- Removable half of the clamp that holds a welding torch on a robot arm. With it off, the torch lifts out sideways.
- Datum: the torch's axis.
- Torch: plastic grip of 42 mm diameter, free for 48 mm along the axis between two shoulders.
- Other half: its joint face lies 0.5 mm beyond the axis, with four M4 threads at ±25.5 mm across and ±9 mm along.
- The torch must not turn or slip. Design case: 100 N sideways at the nozzle tip, which lies 63 mm off the axis and 345 mm ahead of the clamp's middle.
- Hot spatter, frequent torch changes.
- 150 a year.

The torch must sit in the same place after every change, so the seat is a milled half bore of 42 mm in 6061-T6, not a bent strap. That sets the torch's axis, and the grip's front shoulder, drawn back against the clamp, sets it lengthwise. The round seat leaves its turn about the axis free, and 1° moves the tip by 63 × 0.0175 = 1.1 mm. So the turn is set on the table's pointer at each change. First the old torch's wire is cut to the length at which the tool centre was taught, and the arm puts its end on the point and turns about the taught tool centre. If the end wanders off the point, the old torch is no guide, and the tool centre must be taught anew with the new one before the arm welds. If it stays, that place is stored; cart, table and pointer then stay put. The new torch goes in with the arm clear, its screws just snug and its wire cut to the same length. The arm goes slowly back to the stored place and is stopped. There the torch, held back on its shoulder, is turned until its wire meets the point, and the screws are tightened. The taught tool centre then holds. If turning alone doesn't bring the wire to the point, one of the necks is bent, and the tool centre must be taught anew before the arm welds.

The joint face stops 0.5 mm short of the axis. With the other half that leaves a 1 mm split, so the screws squeeze the grip and not each other's faces. With a modest 2 kN in each M4, friction holds 8,000 × 0.15 × 0.021 × 2 = 50 N m. The knock at the tip asks for 100 × 0.063 = 6.3. It also bends the torch with 100 × 0.345 = 34.5 N m; the seat would gape only at 8,000 × 0.038 / 6 = 51.

The cap is 64 mm wide, 38 mm long and 25.5 mm high, which leaves 5 mm behind the seat. The screw heads sink into 7.5 mm bores and grip 14.5 mm of metal, out of the spatter's way. The two outer corners are cut off at a slant. One bar section, sawn to length, gives the blank.

CAD program (FreeCAD, mm):

```python
"""Torch clamp cap."""

import FreeCAD as App
import Part
from FreeCAD import Vector

CLEAR = {2.5: 2.9, 3: 3.4, 4: 4.5, 5: 5.5, 6: 6.6, 8: 9, 10: 11}
HEAD = {2.5: 4.5, 3: 5.5, 4: 7, 5: 8.5, 6: 10, 8: 13, 10: 16}
TORCH_SEAT = 42
CLAMP_W = 64
CLAMP_L = 38
CLAMP_H = 26
CLAMP_SCREWS = (51, 18)
CLAMP_GRIP = 15
SPLIT = 1
XZ = App.Placement(Vector(0, 0, 0), App.Rotation(Vector(1, 0, 0), 90))


def corners(dx, dy, x=0, y=0):
    return [(x + i * dx / 2, y + j * dy / 2) for i in (-1, 1) for j in (-1, 1)]


def rounds(d, z0, z1, at, on):
    """Bosses or holes of diameter d from z0 to z1 over a plane."""
    axis = on.Rotation.multVec(Vector(0, 0, 1))
    return [Part.makeCylinder(d / 2, abs(z1 - z0), on.multVec(Vector(x, y, min(z0, z1))), axis) for x, y in at]


def clamp_outline():
    """Half of the torch clamp, below its split; only the other half, not made here, has a tail."""
    half = CLAMP_W / 2
    points = [
        (-half, -SPLIT / 2),
        (-half, 8 - CLAMP_H),
        (5 - half, -CLAMP_H),
        (half - 5, -CLAMP_H),
        (half, 8 - CLAMP_H),
        (half, -SPLIT / 2),
    ]
    face = Part.Face(Part.makePolygon([Vector(x, y, 0) for x, y in points + points[:1]]))
    seat = Part.Face(Part.Wire(Part.makeCircle(TORCH_SEAT / 2)))
    return face.cut(seat).Faces[0]


cap = clamp_outline().translated(Vector(0, 0, -CLAMP_L / 2)).extrude(Vector(0, 0, CLAMP_L))
cap = cap.cut(rounds(CLEAR[4], 0, CLAMP_H, corners(*CLAMP_SCREWS), XZ))
cap = cap.cut(rounds(HEAD[4] + 0.5, CLAMP_GRIP, CLAMP_H, corners(*CLAMP_SCREWS), XZ))

result = cap
Part.show(result)
```
